A clamp holds quartz crucibles between soft rollers that turn freely. This part is the rigid body inside one roller.

- Outside: a urethane tyre, 60 mm across, 120 mm long, with a free bore of 40 mm. It must not creep round.
- Inside: two sealed ball bearings, 17 x 35 x 10 mm, one at each end, on a fixed axle that is 22 mm thick between them.
- The roller turns between two flat plates 124 mm apart.
- Load: up to 2.5 kN across the roller, spread along its length.
- Rust or flaking paint would spoil the quartz.
- 48 a year.

The tyre has to grip without glue, so the core is 42 mm across and stretches the 40 mm bore by 2 mm. It is 120 mm long like the tyre, which leaves 2 mm to the plate at each end.

Stainless 304 tube needs no coating near the quartz. It is sawn to length and a bearing seat is bored in each end, so little metal is cut away.

Each seat is 34.98 mm across, a light press on the bearing's outer ring, and 10.05 mm deep, which sinks the bearing just below the end face. Between the seats the bore is 30 mm. That leaves a shoulder for the outer ring only and 4 mm of air round the axle.

The wall is 6 mm, or 3.5 mm round the bearings. In the middle, 2.5 kN bends the core with only about 6 MPa.

The model, in OpenSCAD:

```openscad
// Roller core. It turns on two ball bearings, so that a crucible which stands aside rolls to the middle.

$fn = 96;

LEAD_IN = 0.5;
PRESS = 0.02;  // the interference of a bearing's seat

// ISO 15, 6003, sealed
BEARING_D = 35;
BEARING_T = 10;
BEARING_SHOULDER = 30;
BEARING_PLAY = 0.05;

ROLLER_LENGTH = 120;
ROLLER_CORE = 42;

// A seat for a ball bearing at each end.
seat_r = (BEARING_D - PRESS) / 2;
seat_depth = BEARING_T + BEARING_PLAY;

core_r = ROLLER_CORE / 2;
shoulder_r = BEARING_SHOULDER / 2;

// A turned contour (radius, z), with a lead-in on every outside corner.
module core() {
    rotate_extrude()
        polygon([
            // outside, upwards
            [core_r - LEAD_IN, 0],
            [core_r, LEAD_IN],
            [core_r, ROLLER_LENGTH - LEAD_IN],
            [core_r - LEAD_IN, ROLLER_LENGTH],
            // upper seat
            [seat_r + LEAD_IN, ROLLER_LENGTH],
            [seat_r, ROLLER_LENGTH - LEAD_IN],
            [seat_r, ROLLER_LENGTH - seat_depth],
            // bore between the shoulders
            [shoulder_r + LEAD_IN, ROLLER_LENGTH - seat_depth],
            [shoulder_r, ROLLER_LENGTH - seat_depth - LEAD_IN],
            [shoulder_r, seat_depth + LEAD_IN],
            [shoulder_r + LEAD_IN, seat_depth],
            // lower seat
            [seat_r, seat_depth],
            [seat_r, LEAD_IN],
            [seat_r + LEAD_IN, 0]
        ]);
}

core();
```
